Two tendons swing a robot finger at its knuckle, one each way, and this part turns their pull into torque. The same part folds the palm.

Take z 0 at the inner face of the finger's side wall, on the joint's axis. The part is fixed to that wall, which is 2 mm thick. A 3 mm axle runs through it. The inner ring of the joint's bearing begins at z 3.45 and must not be squeezed. The tendons, 0.5 mm thick, arrive at z 1.6, each 7.0 mm from the axis, on opposite sides. Both end in a crimped nipple of 1.6 mm diameter. The wall that guides them stands 8.2 mm behind the axis.

The joint turns through 100 degrees. A tendon pulls with 60 N for long periods and 80 N at peak. The joint is open, in a clean room. Five per hand, 50 a year.

At 7.0 mm radius an 80 N pull makes 0.56 N m, and all of it has to pass into a thin side wall. The pulley is turned from 7075 bar, which holds small threads well.

The rim has 7.6 mm radius, which leaves 0.6 mm to the guide wall. A groove 0.8 mm wide and 0.85 mm deep puts the middle of the tendon at 7.0 mm. A 1.6 mm hole across the groove holds the nipples. They reach 7.8 mm from the axis, 0.2 mm past the rim, which still leaves 0.4 mm to the guide wall.

Two M1.6 screws sit 4.8 mm from the axis. Each takes 560/(2 × 4.8) = 58 N, and the 3.2 mm thickness gives them enough thread. They leave 1.15 mm of metal under the groove.

A 4.2 mm hub rises to z 3.4 and faces only the bearing's inner ring. It stops 0.05 mm short, so the screws cannot load the balls. The bore is 3.02 mm, an easy fit on the axle.

The model, in build123d:

```python
"""Pulley. Screwed to its link at z = 0; its hub ends just short of the inner ring of the knuckle's bearing."""

from math import cos, radians, sin
from build123d import *

LEAD_IN = 0.3
TIGHT = 0.02
SEAM = 0.2
TENDON = 0.5
GROOVE = 0.8
GROOVE_DEEP = 0.85
NIPPLE = 1.6
PULLEY_R = 7.6
PULLEY_THICK = 3.2
PULLEY_SCREW_R = 4.8
FIRST_HALF = 7.2
DRUM_HALF = 3.75
BEARINGS = JOINT_BEARING, KNUCKLE_BEARING, HEEL_BEARING, SWIVEL_BEARING, PIVOT_BEARING, STEM_BEARING = (3, 6, 2.5), (3, 7, 3), (4, 7, 2), (4, 9, 2.5), (4, 13, 5), (6, 13, 5)
AXLE_COLLAR, END_PLAY = 4.2, 0.05  # the hub is that much short, so that the screws clamp the axle and not the balls


def polar(r, angle, about=(0, 0)):
    return about[0] + r * cos(radians(angle)), about[1] + r * sin(radians(angle))


def pitch_r(rim):
    """Radius at which a tendon lies in the groove of a rim."""
    return rim - GROOVE_DEEP + TENDON / 2


def pulley_screws(nipple=0, centre=(0, 0)):
    return [polar(PULLEY_SCREW_R, nipple + angle, centre) for angle in (-90, 90)]


Z = Vector(0, 0, 1)


def boss(at, r, z, mode=Mode.ADD):
    with Locations((*at, sum(z) / 2)):
        Cylinder(r, abs(z[1] - z[0]), mode=mode)


def turned(profile):
    """The solid that a list of (radius, z) sweeps about Z."""
    return Solid.revolve(Face(Wire.make_polygon([(r, 0, z) for r, z in profile])), 360, Axis.Z)


def holes(points, along, profile):
    """Holes that enter at the points; the profile is (radius, depth) from the mouth on."""
    with Locations(*[Plane(p, z_dir=along) for p in points]):
        add(turned([(0, profile[0][1]), *profile, (0, profile[-1][1])]), mode=Mode.SUBTRACT)


def drilled(points, along, d, depth):
    holes(points, along, [(d / 2, 0), (d / 2, depth)])


def groove(rim, z, wide=GROOVE, deep=GROOVE_DEEP):
    """A tendon's groove in a rim about Z."""
    add(turned([(rim - deep, z - wide / 2), (rim + SEAM, z - wide / 2), (rim + SEAM, z + wide / 2), (rim - deep, z + wide / 2)]), mode=Mode.SUBTRACT)


def nipple_seat(rim, angle, z):
    boss(polar(pitch_r(rim), angle), NIPPLE / 2, z, Mode.SUBTRACT)


def level(points, z):
    return [(*p, z) for p in points]


def shaft(start, *steps, ease=LEAD_IN):
    """Profile of a stepped shaft with both ends chamfered; each step is (diameter, z where it ends)."""
    ends = [start, *(z for _, z in steps)]
    side = [(d / 2, z) for (d, _), a, b in zip(steps, ends, ends[1:]) for z in (a, b)]
    (first, _), (last, end) = side[0], side[-1]
    return [(0, start), (first - ease, start), (first, start + ease), *side[1:-1], (last, end - ease), (last - ease, end), (0, end)]


def spin(profile):
    """Revolves a list of (radius, z) about Z."""
    with BuildSketch(Plane.XZ) as section:
        Polygon(*profile, align=None)
    revolve(section.sketch, Axis.Z)


with BuildPart() as part:
    spin(shaft(0, (2 * PULLEY_R, PULLEY_THICK), (AXLE_COLLAR, FIRST_HALF - DRUM_HALF - END_PLAY), ease=0.1))
    groove(PULLEY_R, PULLEY_THICK / 2)
    nipple_seat(PULLEY_R, 0, (0, PULLEY_THICK))
    drilled([(0, 0, 0)], Z, JOINT_BEARING[0] + TIGHT, FIRST_HALF)
    drilled(level(pulley_screws(), 0), Z, 1.6, PULLEY_THICK)

result = part.part
```
